- Top or bottom member of a small painted cupboard door with an arched, moulded opening. One shape should serve both ends of both doors: 800 a year.
- Datum: the door's centre. The door is 458 mm high and 19 mm thick.
- Opening at the moulding's outer edge: 270 mm wide and 406 mm high; ends arched to a 270 mm radius, with 85 mm shoulders.
- The moulding runs 18 mm inward and must flow on into the uprights. A loose-cut 6 mm panel is glued in from behind.
- Uprights: mortises 6.2 mm wide and 20 mm deep, centred 202 mm from the door's centre and 9 mm from its back. Their round ends fit a tenon 28 mm wide.
- Load: the door's own mass, about 1 kg, hung from one upright.
- Humid room.

Where the rail ends decides whether it survives. Carried out to the opening's full 270 mm, its shoulders would run out into feather edges. Stopped at 200 mm, it still has 49 mm of face height at each end, and the uprights take over the rest of the curve.

It is pine, with the grain along the rail, so the door's width changes only by the uprights' swelling. At the crown 26 mm of flat face remains outside the moulding.

The tenons are 6 mm thick, about a third of the stock, and 19.5 mm long, which leaves 0.5 mm for glue. They sit clear of the moulding, 13 mm from the rail's outer edge. Small reliefs at their roots let the shoulders close.

The moulding is a cove, a bead and an ovolo, all open to the front for stock cutters. A rebate behind takes the panel. The shape is symmetrical, so turning it round makes the bottom rail.

The model, in CadQuery:

```python
"""Door rail."""

import math
import cadquery as cq

PLY = 6
ROOM = 0.5
RELIEF_R = 3  # at the tenons' roots, so that the shoulders close
DOOR_H = 458
DOOR_T = 19
DOOR_RAIL_L = 200
OPENING_W, OPENING_H, CROWN_R, SHOULDER_R = 270, 406, 270, 85
COVE_R, BEAD_R, OVOLO_R = 5, 3, 5
BEAD_IN, SIGHT_IN, REBATE_IN = 10, 18, 8  # inward from the moulding's outer edge
DOOR_TENON_W, DOOR_TENON_Y, DOOR_MORTISE_D = 28, 202, 20


def tenons(shoulder, length, width):
    """A tenon at each end of a rail, relieved at its root."""
    return (
        cq.Workplane(origin=(0, DOOR_TENON_Y, PLY))
        .rect(2 * (shoulder + length), width)
        .extrude(PLY)
        .rarray(2 * (shoulder + RELIEF_R), width, 2, 2)
        .circle(RELIEF_R)
        .cutThruAll()
    )


def opening(inward=0):
    """The upper half of the moulding's outline, so far inside its outer edge."""
    side, crown = OPENING_W / 2 - inward, CROWN_R - inward
    crown_y = OPENING_H / 2 - CROWN_R
    # The shoulder's centre, and where its arc meets the crown
    reach = CROWN_R - SHOULDER_R
    x = OPENING_W / 2 - SHOULDER_R
    rise = math.sqrt(reach**2 - x**2)
    meet_x, meet_y = x * crown / reach, crown_y + rise * crown / reach
    return (
        cq.Workplane()
        .moveTo(side, 0)
        .lineTo(side, crown_y + rise)
        .tangentArcPoint((meet_x, meet_y), relative=False)
        .threePointArc((0, crown_y + crown), (-meet_x, meet_y))
        .tangentArcPoint((-side, crown_y + rise), relative=False)
        .lineTo(-side, 0)
    )


# What the cutters take from a door frame: a cove, a bead, an ovolo, and the panel's rebate behind.
cove, bead = DOOR_T - COVE_R, DOOR_T - COVE_R - BEAD_R
moulding = (
    cq.Workplane("XZ", origin=(OPENING_W / 2, 0, 0))
    .moveTo(0, DOOR_T)
    .radiusArc((-COVE_R, cove), COVE_R)
    .lineTo(BEAD_R - BEAD_IN, cove)
    .radiusArc((-BEAD_IN, bead), -BEAD_R)
    .lineTo(OVOLO_R - SIGHT_IN, bead)
    .radiusArc((-SIGHT_IN, PLY), -OVOLO_R)
    .lineTo(-SIGHT_IN - 1, PLY)
    .lineTo(-SIGHT_IN - 1, DOOR_T)
    .close()
    .sweep(opening().wire())
)
sight = opening(SIGHT_IN + 0.5).close().extrude(DOOR_T)
rebate = opening(REBATE_IN).close().extrude(PLY)

result = (
    cq.Workplane(origin=(0, DOOR_H / 4, 0))
    .box(DOOR_RAIL_L, DOOR_H / 4, DOOR_T, centered=(True, False, False))
    .union(tenons(DOOR_RAIL_L / 2, DOOR_MORTISE_D - ROOM, DOOR_TENON_W))
    .cut(sight)
    .cut(moulding)
    .cut(rebate)
)
```
